On a harvester head the tilt frame hangs the whole body on one 60 mm pin, and at each side of the frame a boss holds the pin's bush. Distances are from the head's mid-plane. The frame's 12 mm side plate lies at 88 to 100 mm; the body's ear, which the boss turns against, starts at 106. The bush is bronze, 60 x 65 x 40 mm with a 2.5 mm flange, and needs 0.5 mm of play and a 2 mm shim pack next to the ear. Inside, the tilt cylinder's 92 mm wide fork swings past the pin, centred on the mid-plane. Cylinder and hanging weight together put up to 84 kN on each boss, while the joint turns through 125°. That makes 300 bosses a year.

Flange, play and shims use 5 mm in front of the ear, so the boss ends at 101 mm, only 1 mm outside the side plate. All its length has to go inward, where the cylinder's fork reaches 46 mm from the mid-plane. Starting at 54 mm clears the fork by 8 mm and gives 47 mm of length, enough for the 37.5 mm of bush behind its flange.

On the bush the load is 84 kN / (60 × 40) = 35 MPa, modest for bronze at tilting speed. The outside is 105 mm: a 20 mm wall round the 65 mm seat, and a long weld round the thin side plate.

The boss is turned from S355 hollow bar and welded in. Its seat is bored last, together with the one opposite, because a single pin runs through both and any misalignment would load the bushes on their edges.

The part in CadQuery (millimetres):

```python
"""Tilt boss. z = 0 is its inner end, 54 mm from the head's mid-plane, and z points outward to the ear."""

import cadquery as cq

FLANGE = 2.5
END_PLAY = 0.5
THRUST = FLANGE + END_PLAY
SHIM = 2  # a pack of 0 to 4, chosen at assembly, takes up the scatter of each size between welded plates
BIG_PIN = 60
BUSH_WALL = 2.5
EAR_X = 106
TILT_BOSS_X = 54

outside = 105
bore = BIG_PIN + 2 * BUSH_WALL
length = EAR_X - THRUST - SHIM - TILT_BOSS_X

result = (
    cq.Workplane("XY")
    .circle(outside / 2)
    .circle(bore / 2)
    .extrude(length)
    .faces("<Z or >Z")
    .edges()
    .chamfer(1)
)
```
